Salty waste water from a filter has to rise inside a tap and then fall freely into a drain, so that nothing can be sucked back. Heights are from the worktop.
- The foot stands in a moulded socket, bottom at -2 mm, gripped by a rubber sleeve with a 4 mm bore from 3 to 8 mm.
- The drain's centre is 15 mm from the foot's, in the same vertical plane.
- Overflow openings in the tap's foot end 8.25 mm up. The outlet must be at least 25.4 mm higher.
- A metal barrel crosses above, with its underside at 53.7 mm.
- The flow is up to 0.5 L/min at little pressure.
- 50,000 a year; it cannot be reached for cleaning.

The sleeve fixes the outside at 4 mm. Constant salt water in a place nobody can clean calls for 316 stainless, and tube with a 0.5 mm wall leaves a 3 mm bore. At 0.5 L/min the water runs at 8.3 / 7.1, about 1.2 m/s.

The 15 mm between foot and drain makes the shape a single half-turn bend of 7.5 mm radius, just under two diameters, which such a tube can still take in one operation.

The height has a floor and a ceiling. The mouth must be above 33.7 mm, and I set it at 36 mm, 27.7 mm over the openings. The bend's centre is at 42.5 mm, so the top of the tube is at 52 mm, 1.7 mm under the barrel. The short straight leg after the bend points the stream down at the drain.

CAD program (FreeCAD, mm):

```python
"""J-tube."""

import FreeCAD as App
import Part
from FreeCAD import Vector

BARB_Y = 7.5
J_D, J_WALL, J_FOOT_Z, J_BEND_Z, J_MOUTH_Z = 4, 0.5, -2, 42.5, 36


def disc(radius):
    return Part.Face(Part.Wire(Part.makeCircle(radius)))


ring = disc(J_D / 2).cut(disc(J_D / 2 - J_WALL)).Faces[0]

long_leg = ring.translated(Vector(0, BARB_Y, J_FOOT_Z)).extrude(
    Vector(0, 0, J_BEND_Z - J_FOOT_Z)
)
bend = ring.translated(Vector(0, BARB_Y, J_BEND_Z)).revolve(
    Vector(0, 0, J_BEND_Z), Vector(1, 0, 0), 180
)
short_leg = ring.translated(Vector(0, -BARB_Y, J_MOUTH_Z)).extrude(
    Vector(0, 0, J_BEND_Z - J_MOUTH_Z)
)

result = long_leg.multiFuse([bend, short_leg]).removeSplitter()
Part.show(result)
```
